- Keeps rain off the charging contacts of a robot mower's station, outdoors all year; 50,000 are needed annually.
- Datum: centreline x, docked drive axle y, lawn z.
- It stands on a tower whose top is at z 340, 348 mm wide, y 511 to 684. Four hollow posts end in 17 mm pads at z 427, at (±100, 545) and (±100, 650). A screwdriver reaches them from below.
- Contacts: x ±31, y 442 to 510, z 200 to 322.
- The mower drives in from the front. Above z 218 its nose reaches y 442 and is 258 mm wide, with a camera up to z 292 at y 342. Beside that it stays below z 202.
- A garage bar passes overhead at y 616 to 620, underside z 455.
- Roof drains drip onto it at y 628. It carries only its own weight.

Water comes from above, partly as drip from the roof, so the top has no hole in it. Four blind bosses reach down to the tower's pads and take screws from inside.

ASA keeps its colour in the sun without paint, and injection moulding gives the closed form in one piece with 4.5 mm walls, which vary from 3.3 to 5 mm on the slopes of the top. The middle of the top, 268 by 217 mm, is level at 445 mm, 10 mm under the garage's bar. A film of water can stand there, but finds no hole. Round it the top falls to eaves at 365 mm, and sheds what runs over. The sides hang to z 218, 122 mm below the tower's top.

The front stands at y 343, nearly 100 mm ahead of the contacts. Rain slanting at nearly 40° from upright still misses them. An arch in the front lets the mower in, with 21 mm beside its upper body and 34 mm over the camera. Inside corners are rounded by 1.2 to 2 mm.

CAD program (CadQuery, mm):

```python
"""Hood."""

import math
import cadquery as cq

DRAFT, CORE_DRAFT = 1, 0.6
COVE, RIB_ROOT = 2, 1.2  # radii of inside corners: between walls, and at the roots of ribs
PILOT = {2.9: 2.3, 3.5: 2.8, 4.2: 3.3}  # cored holes for thread-forming screws
HOOD_SCREWS = [(100, 545), (100, 650)]
HOOD_SEAT = 427
HOOD_X, HOOD_Y, HOOD_Z, HOOD_EAVE, STATION_H = 196, (343, 704), 218, 365, 445
HOOD_ARCH_X, HOOD_ARCH_Z, HOOD_WALL, HOOD_BLEND = 148, 326, 4.5, 6


def tan(angle):
    return math.tan(math.radians(angle))


def both(points):
    """Places on the right, and their mirror images."""
    return [(side * p[0], *p[1:]) for p in points for side in (1, -1)]


def oblong(x, y0, y1, r, grow, z):
    """A wire at height z from -x to x, and from y0 to y1, with its radii at the two ends; grow moves all its edges outward."""
    x, y0, y1 = x + grow, y0 - grow, y1 + grow
    r0, r1 = r[0] + grow, r[1] + grow
    return (
        cq.Workplane("XY", origin=(0, 0, z))
        .moveTo(r0 - x, y0)
        .lineTo(x - r0, y0)
        .tangentArcPoint((x, y0 + r0), relative=False)
        .lineTo(x, y1 - r1)
        .tangentArcPoint((x - r1, y1), relative=False)
        .lineTo(r1 - x, y1)
        .tangentArcPoint((-x, y1 - r1), relative=False)
        .lineTo(-x, y0 + r0)
        .tangentArcPoint((r0 - x, y0), relative=False)
        .close()
        .val()
    )


def boss(screw, root, tip, at):
    """Round, twice the screw across at its tip, and wider toward its root."""
    h = root - tip
    return cq.Workplane(obj=cq.Solid.makeCone(screw, screw + h * tan(0.7), h, cq.Vector(*at, tip)))


def pilot(screw, mouth, floor, at):
    """The cored hole for a thread-forming screw, with its lead-in."""
    r = PILOT[screw] / 2 + 0.05
    return (
        cq.Workplane("XZ")
        .polyline([(0, mouth), (r + 0.4, mouth), (r, mouth + 0.6), (r - (floor - mouth) * tan(CORE_DRAFT), floor), (0, floor)])
        .close()
        .revolve(360, (0, 0, 0), (0, 1, 0))
        .translate((*at, 0))
    )


def hood_body(inset=0):
    eave_z = HOOD_EAVE - inset / 3
    plan = oblong(HOOD_X, *HOOD_Y, (84, 40), -inset, HOOD_Z)
    eave = oblong(HOOD_X, *HOOD_Y, (84, 40), -inset - (eave_z - HOOD_Z) * tan(DRAFT), eave_z)
    ridge = oblong(HOOD_X - 62, HOOD_Y[0] + 120, HOOD_Y[1] - 24, (60, 30), -inset / 2, STATION_H - inset)
    return (
        cq.Workplane(obj=cq.Solid.makeLoft([plan, eave, ridge], True))
        .edges()
        .filter(lambda e: abs(e.Center().z - eave_z) < 1e-3)
        .fillet(HOOD_BLEND - inset)
    )


def hood_arch(deep=90):
    x = HOOD_ARCH_X
    return (
        cq.Workplane("XZ", origin=(0, HOOD_Y[0] + deep, 0))
        .polyline([(x + 2, HOOD_Z - 1), (x - 2, HOOD_ARCH_Z), (2 - x, HOOD_ARCH_Z), (-x - 2, HOOD_Z - 1)])
        .close()
        .extrude(deep + 60)
        .edges("|Y and >Z")
        .fillet(30)
    )


ceiling = STATION_H - HOOD_WALL
part = hood_body().cut(hood_body(HOOD_WALL)).cut(hood_arch())
part = part.edges().filter(lambda e: abs(e.Center().z - ceiling) < 1e-3).fillet(COVE)

# It is screwed from inside the tower, so that its top is closed
for p in both(HOOD_SCREWS):
    part = part.union(boss(4.2, STATION_H - 1, HOOD_SEAT, p))
part = (
    part.edges("%CIRCLE")
    .filter(lambda e: abs(e.Center().z - ceiling) < 1e-3 and abs(e.radius() - 4.2) < 0.5)
    .fillet(RIB_ROOT)
)
for p in both(HOOD_SCREWS):
    part = part.cut(pilot(4.2, HOOD_SEAT, ceiling, p))

result = part
```
